Needed: 6,000 a year of the rear end of a servo motor, which carries the rear bearing, encoder and two connectors. Datum: joint face to the housing, z = 0, shaft end toward +z.

- Housing 130 mm square, its corners notched to 42.5 mm from the middle for the mounting bolts. Its bore is 120 H7, with a 120 x 2 O-ring. Four M5 screws on a 135 mm circle from 31.5° reach 10 mm in; a 6 mm dowel at -31.5° stands 6 mm proud.
- Bearing 47 x 14, z = +5 to -9, must slide; 280 N across. A spring washer 2.2 mm high pushes it forward with 90 N.
- Shaft tail 18 mm.
- Encoder, 48 mm, sits at z = -15: two M3 screws on a 60 mm circle at 0° and 180°. Its spring plate must flex both ways.
- Connectors on top, 64.2 mm above the axis, at z = -26.5 and 34 mm apart: M3 holes 19.8 mm square, sealed from inside.
- Cover at z = -44: lips 118.9 mm across stop 2.2 mm inside; M4 screws in line with the M5 ones.
- Earth terminal M4.
- The motor's leads pass a grommet made for a 12 mm hole in a 3 mm wall.

One casting has to join a bearing seat, an encoder room and a connector seat, so I die-cast it in A380 and machine the fits. The outside has 0.7° of draft, about 0.5 mm over its length.

A 3 mm web closes the motor off from the encoder room. The bearing hub stands on it, with four ribs to the wall. The seat is 47.02 mm, so the bearing slides under the washer, whose floor is at z = -11.2. The hub is relieved by 1 mm under the encoder's spring plate, so the plate can flex forward as well as back.

Each corner post takes an M5 thread from the front and an M4 thread from the rear. The M4 thread starts at z = -25.5, at the end of a cored hole, so little metal has to be tapped.

The connector seat is milled flat. Ribs under it leave 8.4 mm of metal, and the M3 holes end inside that. A 12 mm hole in the web takes the leads, and a faced post takes the earth terminal.

The model, in build123d:

```python
"""Rear shield."""

import math
from functools import cache
from build123d import *

SIDE = 130
LENGTH = 233
NOTCH = 42.5  # from the middle to the wall of a corner notch
NOTCH_R = 9
EDGE_R = 1
BORE = 120  # the housing's, which seats the spigot
SPIGOT_D = BORE - 0.01  # H7/h6, drawn at the middle of its band
SPIGOT_L = 7
SPIGOT_BORE = 116
TIE_PCD = 135
TIE_ANGLE = 31.5
DOWEL_HOLE = 6.2  # clear of the dowel, which only clocks the shield: the spigot centres it
DOWEL_DEPTH = 7
DOWEL_ANGLE = -TIE_ANGLE
LEAD = 0.5  # lead-in chamfer
STOCK = 0.5  # on the machined faces of a casting
PITCH = {3: 0.5, 4: 0.7, 5: 0.8, 8: 1.25}
FLANGE_L = 26
REAR_BEARING = (20, 47, 14, 28.6)
REAR_BEARING_Z = -185
WAVE_H = 2.2
HOUSING_L = 150
SHIELD_Z = -FLANGE_L - HOUSING_L
SHIELD_L = 44
SHIELD_DRAFT = 0.7
SHIELD_WALL = 4.5  # from the full outline
SHIELD_WEB = 3
SOCKET_RIB = (6, 55.8)  # width and underside of the ribs that keep the sockets' threads blind
SOCKET_THREAD = 5.6
BOSS_D = 11
REAR_HUB_D = 55
ENCODER_FACE = -15
ENCODER_RELIEF_D, ENCODER_RELIEF = 52, 1  # under the encoder's plate spring, which follows the shaft both ways
REAR_SEAT_D = REAR_BEARING[1] + 0.02  # G7: the bearing floats
REAR_SHAFT_HOLE = 20
POSTS_D = 104  # the posts within this circle are faced with the hub
TIE_THREAD = 12
COVER_THREAD_Z = -25.5  # the cover's screws pass deep cored holes and take hold here
COVER_THREAD = 10
GROMMET_AT = (-17, 42)
GROMMET_HOLE = 12
EARTH_AT = (-43, 16)
POST_THREAD = 8
SEAT_W = 62  # milled seat of the sockets
SEAT_L = 30
SEAT_R = 5
LEAD_HOLE, LEAD_DEPTH = 16, 10
GASKET_GAP = 0.8  # as squeezed
COVER_BORE = 114
LIP_BORE = 119  # in the shield
LIP_H = 3
LIP_DEPTH = LIP_H - GASKET_GAP  # the lips stop in the shield with the gasket squeezed by a fifth
ENCODER_PCD = 60
SOCKET_Z = 30.5 - LENGTH
SOCKET_SPACING = 34
BASE_HOLES = 19.8
DOWN = (Align.CENTER, Align.CENTER, Align.MAX)


def polar(r, angle):
    return r * math.cos(math.radians(angle)), r * math.sin(math.radians(angle))


def slope(length, angle):
    return length * math.tan(math.radians(angle))


TIES = [polar(TIE_PCD / 2, TIE_ANGLE + 90 * k) for k in range(4)]
DOWEL_AT = polar(TIE_PCD / 2, DOWEL_ANGLE)
ENCODER_SCREWS = [polar(ENCODER_PCD / 2, 180 * k) for k in range(2)]
SOCKETS = (-SOCKET_SPACING / 2, SOCKET_SPACING / 2)
BASE_SCREWS = [(u * BASE_HOLES / 2, v * BASE_HOLES / 2) for u in (-1, 1) for v in (-1, 1)]
SEAT_Y = SIDE / 2 - GASKET_GAP
SEAT_Z = SOCKET_Z - SHIELD_Z
WAVE_FLOOR = REAR_BEARING_Z - WAVE_H - SHIELD_Z


def half_section(*points):
    """A section to revolve about z, from (diameter, z) corners."""
    with BuildSketch(Plane.XZ) as section:
        Polygon(*[(d / 2, z) for d, z in points], align=None)
    return section.sketch


def turned(*points):
    with BuildPart() as solid:
        revolve(half_section(*points), Axis.Z)
    return solid.part


def core_pin(d, start, end, draft, tip=0):
    """A cone along z that is d across at start and narrows toward end, where its edge may be rounded."""
    with BuildPart() as pin:
        revolve(half_section((0, start), (d, start), (d - 2 * slope(abs(end - start), draft), end), (0, end)), Axis.Z)
        if tip:
            fillet(pin.edges().filter_by(GeomType.CIRCLE).filter_by_position(Axis.Z, end, end), tip)
    return pin.part


def core_block(face, end, draft, tip=1):
    """The same from any flat outline."""
    depth = end - face.center().Z
    with BuildPart() as block:
        extrude(face, amount=abs(depth), dir=(0, 0, math.copysign(1, depth)), taper=draft)
        fillet(block.faces().sort_by(Axis.Z)[-1 if depth > 0 else 0].edges(), tip)
    return block.part


def drilled(d, depth):
    """A blind hole down from z = 0 with its lead-in and the drill's point."""
    return turned((0, 0), (d + 0.6, 0), (d, -0.3), (d, -depth), (0, -depth - slope(d / 2, 20)))


def tapped(d, depth):
    """A blind thread down from z = 0, drilled three pitches deeper."""
    core, floor = round(d - PITCH[d], 1), depth + 3 * PITCH[d]
    return turned((0, 0), (d, 0), (d, -depth), (core, -depth), (core, -floor), (0, -floor - slope(core / 2, 20)))


def from_behind(points, z):
    return [Pos(x, y, z) * Rot(180, 0, 0) for x, y in points]


@cache
def outline(inset=0, corner=EDGE_R):
    """The body's section: a square with its corners notched for the mounting bolts."""
    side, notch = SIDE - 2 * inset, 2 * (SIDE / 2 - NOTCH + inset)
    with BuildSketch() as section:
        Rectangle(side, side)
        with GridLocations(SIDE, SIDE, 2, 2):
            RectangleRounded(notch, notch, NOTCH_R + inset, mode=Mode.SUBTRACT)
        if corner:
            fillet([v for v in section.vertices() if max(abs(v.X), abs(v.Y)) > side / 2 - 0.01], corner)
    return section.sketch


def spigot_cut(face, way, d=SPIGOT_D, length=SPIGOT_L):
    """What the lathe takes off round a spigot: the joint face, the fit, its lead-in and its end."""
    corners = [(2 * SIDE, 0), (d, 0), (d, length - LEAD), (d - 2 * LEAD, length), (0, length), (0, length + 1), (2 * SIDE, length + 1)]
    return turned(*[(size, face + way * z) for size, z in corners])


def room(wall):
    """The mouth of the encoder's compartment, round the screw bosses."""
    with BuildSketch() as mouth:
        add(outline(wall, 0))
        with Locations(TIES):
            Circle(BOSS_D / 2, mode=Mode.SUBTRACT)
        offset(amount=-3)
        offset(amount=3)
    return mouth.face()


@cache
def shield_casting():
    """The rear shield as it leaves the die, which parts at the joint face; z = 0 there."""
    rear, top, post = -SHIELD_L - STOCK, SPIGOT_L + STOCK, ENCODER_FACE - STOCK
    with BuildPart() as shield:
        extrude(Pos(0, 0, STOCK) * outline(), amount=STOCK - rear, dir=(0, 0, -1), taper=SHIELD_DRAFT)
        add(core_pin(BORE + 3 * STOCK, STOCK, top, 2))
        # Inside: web, bearing hub, ribs and posts
        add(core_pin(SPIGOT_BORE - 1, top, 0, 4, 1), mode=Mode.SUBTRACT)
        add(core_block(Pos(0, 0, rear) * room(SHIELD_WALL), -SHIELD_WEB, 1.5), mode=Mode.SUBTRACT)
        add(core_pin(REAR_HUB_D + 1, 0, top, 2))
        add(core_pin(REAR_HUB_D + 1, -SHIELD_WEB, post, 2))
        with BuildSketch(Plane.XY.offset(-SHIELD_WEB)) as ribs:
            with PolarLocations((REAR_HUB_D + LIP_BORE) / 4, 4, 45):
                Rectangle((LIP_BORE - REAR_HUB_D) / 2 + 3, 3.5)
        for rib in ribs.sketch.faces():
            extrude(rib, amount=9, dir=(0, 0, -1), taper=3)
        with BuildSketch(Plane.XY.offset(rear)) as lands:  # under the sockets' screws, and for the cover's lips to stop on
            with Locations([(x + u, SOCKET_RIB[1]) for x in SOCKETS for u in (-BASE_HOLES / 2, BASE_HOLES / 2)]):
                RectangleRounded(SOCKET_RIB[0], 7, 2.5, align=(Align.CENTER, Align.MIN))
            with PolarLocations(COVER_BORE / 2, 4, 45):
                RectangleRounded(4.5, SOCKET_RIB[0], 1, align=(Align.MIN, Align.CENTER))
        extrude(lands.sketch, amount=-SHIELD_WEB - rear + 0.5, dir=(0, 0, 1), taper=-SHIELD_DRAFT)
        with Locations(*ENCODER_SCREWS):
            add(core_pin(BOSS_D - 3.5, -SHIELD_WEB, post, 2))
        with Locations(EARTH_AT):
            add(core_pin(BOSS_D - 1, -SHIELD_WEB, post, 2))
        with Locations(DOWEL_AT):
            add(core_pin(BOSS_D, -SHIELD_WEB, -DOWEL_DEPTH - 3, 2))
        add(core_pin(REAR_BEARING[1] - STOCK, top, WAVE_FLOOR + STOCK, 2), mode=Mode.SUBTRACT)
        add(core_pin(REAR_SHAFT_HOLE - STOCK, post, WAVE_FLOOR + STOCK, 4.5), mode=Mode.SUBTRACT)
        add(core_pin(ENCODER_RELIEF_D, post, ENCODER_FACE + ENCODER_RELIEF, 8, 0.8), mode=Mode.SUBTRACT)
        # Cored leads of the holes
        with Locations(GROMMET_AT):
            add(core_pin(GROMMET_HOLE - STOCK, -SHIELD_WEB, 0, 5), mode=Mode.SUBTRACT)
        with Locations(TIES):
            add(core_pin(3.9, STOCK, -TIE_THREAD, 2.5), mode=Mode.SUBTRACT)
            add(core_pin(6.4, rear, COVER_THREAD_Z, 2.2), mode=Mode.SUBTRACT)
            add(core_pin(3.2, COVER_THREAD_Z, COVER_THREAD_Z + 8, 2.2), mode=Mode.SUBTRACT)
        with Locations(EARTH_AT):
            add(core_pin(3.2, post, post + 8, 2.2), mode=Mode.SUBTRACT)
        with Locations(DOWEL_AT):
            add(core_pin(DOWEL_HOLE - 1, STOCK, 1 - DOWEL_DEPTH, 3.5), mode=Mode.SUBTRACT)
    return shield.part


seat = Plane((0, SEAT_Y, SEAT_Z), x_dir=(0, 0, 1), z_dir=(0, 1, 0))
with BuildPart() as shield:
    add(shield_casting())
    add(spigot_cut(0, 1), mode=Mode.SUBTRACT)
    revolve(half_section(
        (0, SPIGOT_L), (REAR_SEAT_D + 2 * LEAD, SPIGOT_L), (REAR_SEAT_D, SPIGOT_L - LEAD), (REAR_SEAT_D, WAVE_FLOOR), (REAR_SHAFT_HOLE, WAVE_FLOOR),
        (REAR_SHAFT_HOLE, ENCODER_FACE - 1), (0, ENCODER_FACE - 1)), Axis.Z, mode=Mode.SUBTRACT)
    # Rear face, the recess for the cover's lip and the encoder's face
    revolve(half_section(
        (2 * SIDE, -SHIELD_L), (LIP_BORE + 0.6, -SHIELD_L), (LIP_BORE, 0.3 - SHIELD_L), (LIP_BORE, LIP_DEPTH - SHIELD_L), (POSTS_D, LIP_DEPTH - SHIELD_L),
        (POSTS_D, ENCODER_FACE), (0, ENCODER_FACE), (0, -SHIELD_L - 1), (2 * SIDE, -SHIELD_L - 1)), Axis.Z, mode=Mode.SUBTRACT)
    with Locations(TIES):
        add(tapped(5, TIE_THREAD), mode=Mode.SUBTRACT)
    with Locations(DOWEL_AT):
        add(drilled(DOWEL_HOLE, DOWEL_DEPTH), mode=Mode.SUBTRACT)
    with Locations(GROMMET_AT):
        Cylinder(GROMMET_HOLE / 2, 2 * SHIELD_WEB + 2, mode=Mode.SUBTRACT)
    with Locations(from_behind(TIES, COVER_THREAD_Z)):
        add(tapped(4, COVER_THREAD), mode=Mode.SUBTRACT)
    with Locations(from_behind(ENCODER_SCREWS, ENCODER_FACE)):
        add(tapped(3, POST_THREAD), mode=Mode.SUBTRACT)
    with Locations(from_behind([EARTH_AT], ENCODER_FACE)):
        add(tapped(4, POST_THREAD), mode=Mode.SUBTRACT)
    # Seat of the sockets, open to the rear; M23 flange pattern, 19.8 square
    with BuildSketch(seat):
        with Locations((-SEAT_R, 0)):
            RectangleRounded(SEAT_L + 2 * SEAT_R, SEAT_W, SEAT_R)
    extrude(amount=2, mode=Mode.SUBTRACT)
    with Locations(seat):
        with Locations([(0, x) for x in SOCKETS]):
            Cylinder(LEAD_HOLE / 2, LEAD_DEPTH, align=DOWN, mode=Mode.SUBTRACT)
            with Locations(BASE_SCREWS):
                add(tapped(3, SOCKET_THREAD), mode=Mode.SUBTRACT)

result = shield.part
```
